This housing carries all parts of an air-driven two-jaw gripper (x from its middle, y back from its front, z from the piston axis): two jaws, 27.95 mm thick over their pads, sliding along x as far back as y 41 and loading their guide walls with 62 N m each; side plates at x ±66 on M6x14 screws (y 7.5 and 79.5, z ±23) and 6 mm dowels (y 20, z ±23); and 48 mm pinions at x ±33.5, y 61, on 20 mm shafts with 51 mm heads and M10x20 screws from below. The rack rod (32 mm head, 22 mm shank) needs a 22x32x12 bush and a 22x28x4 packing; the 63 mm cylinder joins at y 105 with M8 screws at ±26, ±32, and the piston stops at y 112. A 42.5 mm wide, 2 mm cover closes the middle of the front on M2.5x6 screws at x ±17.5, z ±31, four M10 machine screws stand 77 by 55 mm apart at z -42, and 300 are needed a year.

Nearly every surface here locates something, and 300 a year won't pay for a casting die, so I mill the body from a 6061-T6 block. Hard anodising gives the jaws a wall to run on.

The jaw channel is 28 mm wide before coating and 46 mm deep. That floor lies behind the place where the 33 mm rod bore breaks into the pinion pockets, at about y 43, so no thin struts remain there. The 49 mm pockets let the pinions drop in from above. Under each, a 20 mm pilot, 6 mm deep, takes the shaft's tip, and 4.5 mm of metal remains for its screw to clamp.

Below the channel the wall is 21 mm. A 7 mm rib brings it level with the flange, so a 19 mm deep M10 drilling leaves 9 mm instead of 2. A 62.96 mm spigot centres the cylinder, and its end face stops the piston.

CAD program (FreeCAD, mm):

```python
"""Body. Gear case with rib, flange and spigot; the origin is on the cylinder's axis, in the front face."""

import math
import FreeCAD as App
import Part
from FreeCAD import Vector


class Tapped:
    def __init__(self, d, pitch, core, depth, drilled):
        self.d = d
        self.pitch = pitch
        self.core = core
        self.depth = depth
        self.drilled = drilled


CLEARANCE_HOLE = {2.5: 2.9, 6: 6.6, 8: 9, 10: 11}  # ISO 273, medium
COUNTERBORE = {6: 11, 8: 14, 10: 18}
EDGE = 0.5  # broken edges and hole mouths
FINE_EDGE = 0.3
LEAD_IN = 1
FIT = 0.04  # running and locating play, taken off the shaft
BORE = 63
BODY_W, BODY_L, BODY_H, BODY_BEVEL = 132, 87, 70, 2.5
FLANGE_D, FLANGE_L, FLATS = 125, 18, 84
STEP = (FLATS - BODY_H) / 2
FLANGE_END = BODY_L + FLANGE_L
RIB_Y, RIB_W = 41, 14  # its flanks are held close, so that an adapter plate can key on it
MOUNT_X, MOUNT_Y = 38.5, BODY_L + FLANGE_L / 2
MOUNT_THREAD = Tapped(10, 1.5, 8.5, 16, 19)  # M10 mounting holes, 77 x 55
PINION_X, PINION_Y = 33.5, 61
CHANNEL_W = 28
CHANNEL_DEPTH = 46  # its floor lies behind the edges where the rack rod's way breaks into the pinions' pockets
RECESS_W = 43
SEAT_D = 51
SEAT_DEPTH, POCKET_D = 7.5, 49
PILOT_D, PILOT_DEPTH = 20, 6
SHAFT_SCREW_SINK = 10.5
SPIGOT_L = 7
SPIGOT_END = FLANGE_END + SPIGOT_L
RACK_BORE_D, RACK_BORE_DEPTH = 33, 93.5
ROD_HOLE_D = 22.6
ROD_SEAL_D, ROD_SEAL_Y, ROD_SEAL_W = 28, 95, 4.5  # seat of the U-packing 22 x 28 x 4
ROD_BUSH_D = 32
ROD_BUSH_Y = ROD_SEAL_Y + ROD_SEAL_W
TIE_X = 26
TIE_Z = 32
TIE_THREAD = Tapped(8, 1.25, 6.8, 13, 15)
PLATE_SCREWS_Y = (7.5, 79.5)
PLATE_SCREW_Z = 23
PLATE_THREAD = Tapped(6, 1, 5, 10.5, 12)
DOWEL_D = 6
DOWEL_Y = 20
DOWEL_DRILL = 5.8
DOWEL_IN_BODY = 9
REAM_RUN_OUT = 1
COVER_T = 2
COVER_SCREW_X, COVER_SCREW_Z = 17.5, 31
COVER_THREAD = Tapped(2.5, 0.45, 2.05, 5, 6.5)
SIDES = (-1, 1)
MOUNT_HOLES = [(s * MOUNT_X, y) for y in (RIB_Y, MOUNT_Y) for s in SIDES]
PINION_CENTRES = [(s * PINION_X, PINION_Y) for s in SIDES]
TIE_HOLES = [(s * TIE_X, t * TIE_Z) for t in SIDES for s in SIDES]
COVER_HOLES = [(s * COVER_SCREW_X, t * COVER_SCREW_Z) for t in SIDES for s in SIDES]
PLATE_HOLES = [(y, s * PLATE_SCREW_Z) for y in PLATE_SCREWS_Y for s in SIDES]
DOWEL_HOLES = [(DOWEL_Y, s * PLATE_SCREW_Z) for s in SIDES]

BACK, FRONT = Vector(0, 1, 0), Vector(0, -1, 0)
UP, DOWN = Vector(0, 0, 1), Vector(0, 0, -1)
TOL = 1e-4


def mouth_d(thread):
    return thread.d + thread.pitch / 2


def sunk_hole(radius, mouth_radius, depth, at, into):
    """Tools for a blind hole with a 90 degree chamfer at its mouth."""
    return [
        Part.makeCylinder(radius, depth, at, into),
        Part.makeCone(mouth_radius, 0, mouth_radius, at, into),
    ]


def tapped_hole(thread, at, into):
    """Tools for a blind tapped hole with a chamfered mouth."""
    tools = sunk_hole(thread.d / 2, mouth_d(thread) / 2, thread.depth, at, into)
    return tools + [Part.makeCylinder(thread.core / 2, thread.drilled, at, into)]


def dowel_hole(depth, at, into):
    """Tools for a blind reamed hole."""
    tools = sunk_hole(DOWEL_D / 2, DOWEL_D / 2 + EDGE, depth, at, into)
    return tools + [Part.makeCylinder(DOWEL_DRILL / 2, depth + REAM_RUN_OUT, at, into)]


def prism(points, y, length):
    """Extrudes a polygon of (x, z) points backwards from y."""
    corners = [Vector(x, y, z) for x, z in points]
    return Part.Face(Part.makePolygon(corners + corners[:1])).extrude(BACK * length)


def cross_edges(shape, y, z):
    """Edges that run across the middle of the part at y, at the heights z and -z."""
    found = []
    for e in shape.Edges:
        c = e.CenterOfMass
        if abs(c.x) < TOL and abs(c.y - y) < TOL and abs(abs(c.z) - z) < TOL:
            found.append(e)
    return found


def end_edges(shape, y):
    """Edges that lie in the end face at y."""
    return [e for e in shape.Edges if abs(e.CenterOfMass.y - y) < TOL]


label_face, rear_face = BODY_H / 2, -BODY_H / 2
upper_flat, mounting_face = label_face + STEP, rear_face - STEP

w, h = BODY_W / 2, BODY_H / 2
foot = w - BODY_BEVEL
shoulder = h - BODY_BEVEL
case = [
    (-foot, -h), (foot, -h), (w, -shoulder), (w, shoulder),
    (foot, h), (-foot, h), (-w, shoulder), (-w, -shoulder),
]
body = prism(case, 0, BODY_L)
body = body.makeChamfer(EDGE, cross_edges(body, 0, h))

# Mounting rib: the case's bevels run on over its ends
rib = prism(
    [(-foot, -h), (STEP - foot, -FLATS / 2), (foot - STEP, -FLATS / 2), (foot, -h)],
    RIB_Y - RIB_W / 2,
    RIB_W,
)
body = body.fuse(rib).removeSplitter()

# Round flange with two flats, and the spigot that centres the cylinder
r, z = FLANGE_D / 2, FLATS / 2
x = math.sqrt(r**2 - z**2)
a, b = Vector(-x, BODY_L, -z), Vector(x, BODY_L, -z)
c, d = Vector(x, BODY_L, z), Vector(-x, BODY_L, z)
outline = Part.Wire([
    Part.LineSegment(a, b).toShape(),
    Part.Arc(b, Vector(r, BODY_L, 0), c).toShape(),
    Part.LineSegment(c, d).toShape(),
    Part.Arc(d, Vector(-r, BODY_L, 0), a).toShape(),
])
flange = Part.Face(outline).extrude(BACK * FLANGE_L)
body = body.fuse(flange).removeSplitter()
body = body.makeChamfer(FINE_EDGE, end_edges(body, FLANGE_END))
steps = []
for y in (RIB_Y - RIB_W / 2, RIB_Y + RIB_W / 2, BODY_L):
    steps += cross_edges(body, y, FLATS / 2)
body = body.makeChamfer(FINE_EDGE, steps)
spigot = Part.makeCylinder((BORE - FIT) / 2, SPIGOT_L, Vector(0, FLANGE_END, 0), BACK)
body = body.fuse(spigot).removeSplitter()
body = body.makeChamfer(EDGE, end_edges(body, SPIGOT_END))

# Jaw channel, and the recess of the centre cover
body = body.cut(Part.makeBox(BODY_W, CHANNEL_DEPTH, CHANNEL_W, Vector(-BODY_W / 2, 0, -CHANNEL_W / 2)))
lips = cross_edges(body, 0, CHANNEL_W / 2)
body = body.makeChamfer(EDGE, lips)
body = body.cut(Part.makeBox(RECESS_W, COVER_T, BODY_H, Vector(-RECESS_W / 2, 0, -BODY_H / 2)))
tools = []
for x, z in COVER_HOLES:
    tools += tapped_hole(COVER_THREAD, Vector(x, COVER_T, z), BACK)
body = body.cut(tools)

# Pinion pockets, shaft seats and the shaft screws' counterbores
floor = (BODY_H + CHANNEL_W) / 2
tools = []
for x, y in PINION_CENTRES:
    top, bottom = Vector(x, y, label_face), Vector(x, y, rear_face)
    tools.append(Part.makeCylinder(SEAT_D / 2, SEAT_DEPTH, top, DOWN))
    tools.append(Part.makeCylinder(PILOT_D / 2, floor + PILOT_DEPTH, top, DOWN))
    tools += sunk_hole(POCKET_D / 2, POCKET_D / 2 + EDGE, floor - SEAT_DEPTH, top + DOWN * SEAT_DEPTH, DOWN)
    tools += sunk_hole(COUNTERBORE[10] / 2, COUNTERBORE[10] / 2 + LEAD_IN, SHAFT_SCREW_SINK, bottom, UP)
    tools.append(Part.makeCylinder(CLEARANCE_HOLE[10] / 2, BODY_H / 2, bottom, UP))
body = body.cut(tools).removeSplitter()

# Way of the rack rod, seats of its seal and bush
spigot_face = Vector(0, SPIGOT_END, 0)
tools = [
    Part.makeCylinder(RACK_BORE_D / 2, RACK_BORE_DEPTH, Vector(0, 0, 0), BACK),
    Part.makeCylinder(ROD_HOLE_D / 2, SPIGOT_END - BODY_L, spigot_face, FRONT),
]
tools += sunk_hole(ROD_BUSH_D / 2, ROD_BUSH_D / 2 + EDGE, SPIGOT_END - ROD_BUSH_Y, spigot_face, FRONT)
tools += sunk_hole(ROD_SEAL_D / 2, ROD_SEAL_D / 2 + FINE_EDGE, ROD_SEAL_W, Vector(0, ROD_BUSH_Y, 0), FRONT)
body = body.cut(tools)

tools = []
for x, z in TIE_HOLES:
    tools += tapped_hole(TIE_THREAD, Vector(x, FLANGE_END, z), FRONT)

# Mounting holes
for x, y in MOUNT_HOLES:
    tools += tapped_hole(MOUNT_THREAD, Vector(x, y, mounting_face), UP)
for x, y in MOUNT_HOLES[2:]:
    tools += tapped_hole(MOUNT_THREAD, Vector(x, y, upper_flat), DOWN)

# Screws and dowels of the side plates
for side in SIDES:
    inwards = Vector(-side, 0, 0)
    for y, z in PLATE_HOLES:
        tools += tapped_hole(PLATE_THREAD, Vector(side * BODY_W / 2, y, z), inwards)
    for y, z in DOWEL_HOLES:
        tools += dowel_hole(DOWEL_IN_BODY, Vector(side * BODY_W / 2, y, z), inwards)
body = body.cut(tools)

result = body
Part.show(result)
```
